At 300 tables a year with four legs each, 1,200 of these floors are needed to close the lower ends of hollow legs that store air at up to 6 bar. The floor joins a mild steel tube, 180 mm outside and 170 mm inside, and on the same axis holds a threaded foot boss with a 55.5 mm spigot under a 60 mm shoulder, which rests on the floor's inner face; a lock nut below reaches 32 mm from the axis, and an R1/4 plug 10 mm long must let the leg be drained from beneath. The air pushes the floor down with 0.6 x 22,700 = 13.6 kN, the foot pushes up with about 3 kN, and both joints must be airtight.

Air pressure is the largest load. A plain 12 mm disc held at the tube's bore would see 1.24 x 0.6 x 85² / 12² = 37 MPa, and about twice that at the edge of a central hole, well inside what S235 bears. The steel also welds to the tube and boss. The part is turned.

The 176 mm disc is 2 mm smaller all round than the tube, so the tube's end forms a step for the weld. A 167 mm spigot, 3 mm high, enters the tube with 1.5 mm of play a side, so it places the two only roughly: pushed to one side, the step would shrink to 0.5 mm there. The step is therefore set even all round before the tube is tacked. The lower rim has a 5 mm radius.

The 56 mm bore gives the boss 0.25 mm of play a side and leaves a 2 mm ledge under its shoulder, which sets its height.

The G1/4 drain goes right through, 60 mm from the axis. There it clears the lock nut and lies more than 20 mm from either joint, so its thread can be cut beforehand. The plug fits within the 12 mm thickness.

The part in FreeCAD (millimetres):

```python
"""Leg base."""

import FreeCAD as App
import Part
from FreeCAD import Vector

LEG_D = 180
LEG_WALL = 5
BASE_D = 176
BASE_T = 12
BASE_R = 5
PILOT_D = LEG_D - 2 * LEG_WALL - 3
BASE_PILOT_H = 3
DRAIN_AT = (60, 0)
G14 = 13.16
BOSS_SEAT_D = 56


def rod(d, low, high, at=(0, 0)):
    return Part.makeCylinder(d / 2, high - low, Vector(at[0], at[1], low))


def rims(part, *places):
    """The circular edges at these (diameter, height) pairs."""
    return [e for e in part.Edges if isinstance(e.Curve, Part.Circle) for d, z in places if abs(2 * e.Curve.Radius - d) < 0.01 and (e.Curve.Center - Vector(0, 0, z)).Length < 0.01]


base = rod(BASE_D, 0, BASE_T - BASE_PILOT_H)
base = base.fuse(rod(PILOT_D, 0, BASE_T)).removeSplitter()
base = base.makeFillet(BASE_R, rims(base, (BASE_D, 0)))
base = base.cut(rod(BOSS_SEAT_D, 0, BASE_T))
base = base.cut(rod(G14, 0, BASE_T, DRAIN_AT))

result = base
Part.show(result)
```
